This sleeve covers the lower end of a hand pipette and moves down 4.5 mm to push off the disposable tip; people pull it off by hand to clean it. Heights are from the rim of a seated tip, which is 7.1 mm across: the nose inside it measures 5.45 mm at 3 mm, 7.6 mm at 52 mm and 8.3 mm at 73 mm, a holder up to 15.4 mm across reaches from 72 to 86 mm, and the handle begins at 88.5 mm with a 25.4 mm ring. It hangs on two 2 mm rods, 8.5 mm to each side and 5.2 mm in front of the axis, which end at 82.5 mm and have a groove 1.55 mm in diameter and 1.1 mm wide, centred 4 mm above their ends. When a tip is pushed on, the nose retreats 1.8 mm before the rim may touch the sleeve, which then takes up to 50 N; 60,000 a year, wiped with ethanol and steamed at 121 °C.

Pulling off by hand, steam and ethanol all suit PP, which is also soft enough for a snap that is used again and again. It is moulded over one long core, with a separate pin for each socket and its slit.

The lower end stands 1.8 mm above the tip's rim, the distance that the nose retreats. Its 5.8 mm bore clears the nose by 0.2 mm a side and still overlaps the 7.1 mm rim by 0.65 mm all round. Outside it is 7.5 mm, little more than the tip. The end's section is 17.8 mm², so 50 N gives under 3 MPa.

From there the shaft widens slowly, then flares over the holder to 25.4 mm, in line with the handle's ring. The wall grows from about 0.85 to 1.2 mm.

Two bosses inside the rim take the rods in sockets 5.6 mm deep. A slit frees the inner half of each boss as a finger, and only that half has the bead. So it can bend as the rod clicks in. In the mould it can't bend while the long core stands against its inner side, and the bead is 0.245 mm high. So the core must draw back 15 mm first, while the two pins stay; then the fingers are free to bend and the collar strips off the pins.

The model, in build123d:

```python
"""Ejector collar. Heights here are from the tip's point, 51 mm below its rim."""

from math import atan2, degrees
from build123d import *

DRAFT = 0.6
FLOOR_Z = 139.5
RING_D = 25.4
PUSH_X = 8.5
PUSH_Y = -5.2
PUSH_D = 2
PUSH_Z = 133.5
NICK_RISE, NICK_W, NICK_D = 4, 1.1, 1.55  # a bead in each socket of the collar clicks into this groove of the rod
RIM_Z = FLOOR_Z - 0.4
SHAFT_END_R, SHAFT_BORE_R = 3.75, 2.9
BELL = [(5.15, 113), (5.6, 117), (7, 120.5), (9.3, 125), (11.2, 130), (12.3, 135), (RING_D / 2, RIM_Z)]
BELL_INSIDE = [(4.25, 113), (4.6, 117.3), (5.9, 121), (8.1, 125.4), (10, 130.4), (11.1, 135.2), (11.5, RIM_Z)]
TIP_L = 51
TIP_GAP = 1.8


def turned(*outline, mode=Mode.ADD):
    """Revolves an outline of (radius, height) corners about Z."""
    with BuildSketch(Plane.XZ) as section:
        Polygon(*outline, align=None)
    revolve(section.sketch, Axis.Z, mode=mode)


def flared(bell, end_r):
    """The solid inside a straight shaft that flares into a bell."""
    end_z = TIP_L + TIP_GAP
    with BuildPart() as solid:
        with BuildSketch(Plane.XZ):
            with BuildLine():
                Polyline(bell[-1], (0, bell[-1][1]), (0, end_z), (end_r, end_z), bell[0])
                Spline(*bell, tangents=[(0.025, 1), (0.05, 1)])
            make_face()
        revolve(axis=Axis.Z)
    return solid.part


r, bead_z = PUSH_D / 2 + 0.02, PUSH_Z + NICK_RISE
with BuildPart() as socket:  # a slit makes a finger of the boss's inner half, which alone has the bead
    turned((0, PUSH_Z), (r, PUSH_Z), (r, bead_z - NICK_W / 2), (NICK_D / 2, bead_z - 0.25), (NICK_D / 2, bead_z),
           (r, bead_z + NICK_W / 2), (r, RIM_Z), (0, RIM_Z))
    with Locations((0, 0, PUSH_Z)):
        Cylinder(r, RIM_Z - PUSH_Z, 180, align=None)
    with BuildSketch(Plane.YZ):
        Polygon((-0.35, PUSH_Z), (0.35, PUSH_Z), (0.42, RIM_Z), (-0.42, RIM_Z), align=None)
    extrude(amount=2, both=True)
with BuildPart() as room:
    add(flared(BELL_INSIDE, SHAFT_BORE_R))
    with BuildSketch(Plane.XY.offset(RIM_Z)):  # bosses for the rods
        for side in (1, -1):
            SlotCenterPoint((side * PUSH_X * 1.2, PUSH_Y * 1.2), (side * PUSH_X, PUSH_Y), 3.7)
    extrude(amount=-18, taper=-DRAFT, mode=Mode.SUBTRACT)
with BuildPart() as collar:
    add(flared(BELL, SHAFT_END_R))
    add(room.part, mode=Mode.SUBTRACT)
    for side in (1, -1):
        add(Pos(side * PUSH_X, PUSH_Y) * Rot(Z=degrees(atan2(PUSH_Y, side * PUSH_X)) - 90) * socket.part, mode=Mode.SUBTRACT)

result = collar.part
```
